The hub joins a small robot's rubber tyre to its driven axle. Datum: the middle of the tyre's width on the axle line, z toward the gear arm.

- The tyre is 62 in diameter and 16 wide, with lugs 1.8 high. It needs at least 3 mm of rubber under the lugs and must not creep round.
- The arm's face is at z 9. Hair must not get in between.
- The steel axle comes out of the arm 5 mm thick. From z 3.8 it is 4.5 thick with a knurl of 4.8, and it ends at z -3.
- Peak torque is 0.25 N m. The load is 9.3 N in driving, and 300 N if someone steps on the robot.
- The other face is open to dirt from the floor and must be closed.
- Wet floors and grit.
- 100,000 a year.

Torque passes through the knurl, so the seat comes first. The bore is a press fit on the 4.5 mm end over 6.7 mm of length. 0.25 N m is 111 N at its surface, or 1.2 MPa over 95 mm², which ABS bears. The boss round it is 9.6 mm across. Its mouth is opened to 5.5 mm, so the thicker part of the axle enters freely.

The rim is 52 mm across, which leaves 3.2 mm of rubber under the lugs. I choose ABS because elastomer grades bond to it, so the tyre can be moulded straight onto the hub and cannot creep.

The hub is a cup, with a closed 2 mm face away from the arm and walls of about 2 mm. Six ribs, 1.2 mm thick, tie boss and rim together and carry the load when someone steps on the robot. The boss ends at z 8, 1 mm from the arm. A bare gap of even 0.3 mm would let in hair, which is under 0.1 mm thick and can wind onto the axle there. So a felt ring of 5 x 9.6 mm, 1.5 mm thick, goes on the axle before the hub is pressed on, and is squeezed into the 1 mm between boss and arm. The hub is moulded without slides and gated in the middle of the face.

The model, in build123d:

```python
"""Wheel hub."""

import math
from build123d import *

DRAFT, RIB_DRAFT = 1, 0.6
TIGHT = 0.04
LEAD_IN = 0.3
WHEEL_X = 92.5
TYRE_W = 16
RIM_D = 52
ARM_X = 101.5
AXLE_D = 5
AXLE_END_D = 4.5
AXLE_Z0 = -12
FELT_GAP = 1  # between boss and arm, filled by a felt ring 1.5 thick


def disc(d, *places):
    with BuildSketch() as sketch:
        with Locations(*(places or [(0, 0)])):
            Circle(d / 2)
    return sketch.sketch


def outline(*corners):
    """A polygon; a third number rounds that corner."""
    with BuildSketch() as sketch:
        with BuildLine():
            Polyline(*[c[:2] for c in corners], close=True)
        make_face()
        for x, y, radius in (c for c in corners if len(c) > 2 and c[2]):
            fillet(sketch.vertices().sort_by_distance((x, y, 0))[0], radius)
    return sketch.sketch


def rect(x0, x1, y0, y1, radius=0):
    return outline((x0, y0, radius), (x1, y0, radius), (x1, y1, radius), (x0, y1, radius))


def centred(length, width, radius=0):
    return rect(-length / 2, length / 2, -width / 2, width / 2, radius)


def drafted(sketch, start, end, angle=DRAFT, plane=Plane.XY):
    """The sketch extruded from start to end along the plane's normal, narrowing by the draft angle as it goes."""
    way, solids = math.copysign(1, end - start), []
    for face in sketch.faces():
        with BuildPart() as prism:
            extrude(Pos(0, 0, start) * face, amount=abs(end - start), dir=(0, 0, way))
            if angle:
                draft([f for f in prism.faces() if abs(f.normal_at().Z) < 0.5], Plane((0, 0, start), z_dir=(0, 0, way)), angle)
        solids += [solid.transform_shape(plane.reverse_transform) for solid in prism.solids()]
    return Part(solids)


def pad(*extrusion, **how):
    add(drafted(*extrusion, **how))


def pocket(*extrusion, **how):
    add(drafted(*extrusion, **how), mode=Mode.SUBTRACT)


def holes(d, places, start, end, angle=RIB_DRAFT):
    pocket(disc(d, *places), start, end, angle if abs(end - start) > 3.5 else 0)


def bores(d, places, start, end, angle=RIB_DRAFT):
    """Holes with a lead-in at their start."""
    holes(d, places, start, end, angle)
    pocket(disc(d + 2 * LEAD_IN, *places), start, start + math.copysign(LEAD_IN + 0.1, end - start), 45)


def rim_body():
    return drafted(disc(RIM_D), TYRE_W / 2, -TYRE_W / 2, RIB_DRAFT)


half, arm = TYRE_W / 2, ARM_X - WHEEL_X
nose, seat, end = arm - FELT_GAP, arm - 5.3, arm + AXLE_Z0 - 0.3  # the boss's face, and the two ends of the press fit
with BuildPart() as hub:
    add(rim_body())
    pocket(disc(RIM_D - 4), half, 2 - half)
    pad(disc(AXLE_D + 4.6), nose, 1 - half, -RIB_DRAFT)
    pad(Sketch() + [Rot(0, 0, a) * centred(RIM_D - 3, 1.2) for a in (0, 60, 120)], half - 2, 1 - half, -RIB_DRAFT)
    bores(AXLE_D + 0.5, [(0, 0)], nose, seat, 2)
    bores(AXLE_END_D - TIGHT, [(0, 0)], seat, end, 0)
    pocket(disc(AXLE_END_D - 1), end, 2 - half, 5)

result = hub.part
```
